Lifting platform of a PCR instrument: it raises a drawer with the heated block by 40 mm. Positions (x, y) are in mm from the lift screw.
- Screw: 10 mm. Its nut pushes up with 300 N through a 30 mm sleeve; M3 screws at (±8, ±8).
- Guide bushes at (88, -104) and (-88, 104): 15.96 mm seats, 20 mm shoulders below.
- The drawer slides on the flat top. Rails: M3 at x = 0 and ±70, y = ±89.5. Lock screw: M5 at (82, -65).
- Fan duct without a floor, ±77 wide, y = -191 to -80.5; M4 at (±70, -174), (±70, -112).
- Socket bracket: M3 at (-138, ±26). Beyond it two 19 mm square cable tie mounts are stuck to the top at (-158, ±11).
- Apron against an upright face at x = 113: M4 at y = -90 and 84.
- A sensor faces the edge at x = -92, y = -60.
- Keep clear of 16 mm posts at (±94, -145).
- Keep clear of the shutter's fin too: it can drop past the right edge at x = 92.75 to 94.25, y = 0 to 40.
- 500 a year.

Everything that rises is carried by this one plate, so its outline follows the neighbours. I laser cut it from 10 mm 6061 and mill the bush seats and all upright holes in one set-up, which keeps both bushes true to the screw. The apron's two threads in the edge take a second set-up. It is then anodised.

The thickness gives each bush a seat 10 mm long. It also leaves 3 mm of metal above and below the M4 threads tapped into the edge for the apron. The bush bores are 16 mm, with 6 mm of metal to the nearest edge.

The nut's screw heads sit in counterbores 3.2 mm deep, since a 3 mm head standing on the top would stop the drawer. The lock screw enters a plain 5.1 mm hole.

At the front the plate runs on to y = -191 and forms the duct's missing floor. There it is 156 mm wide and passes the posts with 8 mm to spare. A tongue at the left carries the socket bracket, and two lugs at the right carry the apron.

The model, in CadQuery:

```python
"""Carriage."""

import cadquery as cq

SHEET = 1.5
SLAB = 10
RODS = [(88, -104), (-88, 104)]
BUSH_SEAT = 16
SCREW_HOLE = 12
TONGUE_HALF = 35
CARRIAGE_HALF = 92
RAIL_Y = 88
RAIL_HOLES = [(x, 1.5) for x in (-70, 0, 70)]
LOCK = (82, -65)
LOCK_HOLE = 5.1
SOCKET_X = -123
PLUG_FEET = [(15, -26), (15, 26)]
DUCT_Y = -135
DUCT_L = 109
DUCT_HOLES = [(x, y) for x in (-70, 70) for y in (-174, -112)]
APRON_X, APRON_ROWS, APRON_THREAD = 113, (-90, 84), (4, 8)
HEAD_SEAT = (6.5, 3.2)
THREAD = {3: 0.5, 4: 0.7, 5: 0.8, 6: 1, 8: 1}
CLEAR = {3: 3.4, 4: 4.5, 5: 5.5, 6: 6.6}


def tapped(plane, points, d, depth):
    """Cutters for blind threads, drilled three pitches deeper."""
    thread = cq.Workplane(plane).pushPoints(points).circle(d / 2).extrude(-depth)
    drill = cq.Workplane(plane).pushPoints(points).circle((d - THREAD[d]) / 2).extrude(-(depth + 3 * THREAD[d]))
    return thread.union(drill)


RAIL_SCREWS = [(side * x, side * (RAIL_Y + y)) for side in (-1, 1) for x, y in RAIL_HOLES]

half, front, tongue = CARRIAGE_HALF, DUCT_Y - DUCT_L / 2 - SHEET, SOCKET_X - 47
outline = [
    (-78, front), (78, front), (78, -118), (APRON_X, -118), (APRON_X, -78), (half, -78),
    (half, 72), (APRON_X, 72), (APRON_X, 96), (-74, 96), (-74, 118), (-102, 118),
    (-102, TONGUE_HALF), (tongue, TONGUE_HALF), (tongue, -TONGUE_HALF), (-half, -TONGUE_HALF),
    (-half, -100), (-78, -100),
]

carriage = (
    cq.Workplane("XY")
    .polyline(outline).close()
    .extrude(SLAB)
    .edges("|Z").fillet(5)
    .faces(">Z").workplane(origin=(0, 0, 0))
    .pushPoints(RODS).hole(BUSH_SEAT)
    .pushPoints([(0, 0)]).hole(SCREW_HOLE)
    .rarray(16, 16, 2, 2).cboreHole(CLEAR[3], *HEAD_SEAT)
    .pushPoints([LOCK]).hole(LOCK_HOLE)
    .pushPoints(DUCT_HOLES).hole(4)
    .pushPoints(RAIL_SCREWS + [(SOCKET_X - x, y) for x, y in PLUG_FEET]).hole(3)
)

apron = cq.Plane.named("YZ", origin=(APRON_X, 0, 0))
carriage = carriage.cut(tapped(apron, [(y, SLAB / 2) for y in APRON_ROWS], *APRON_THREAD))

result = carriage
```
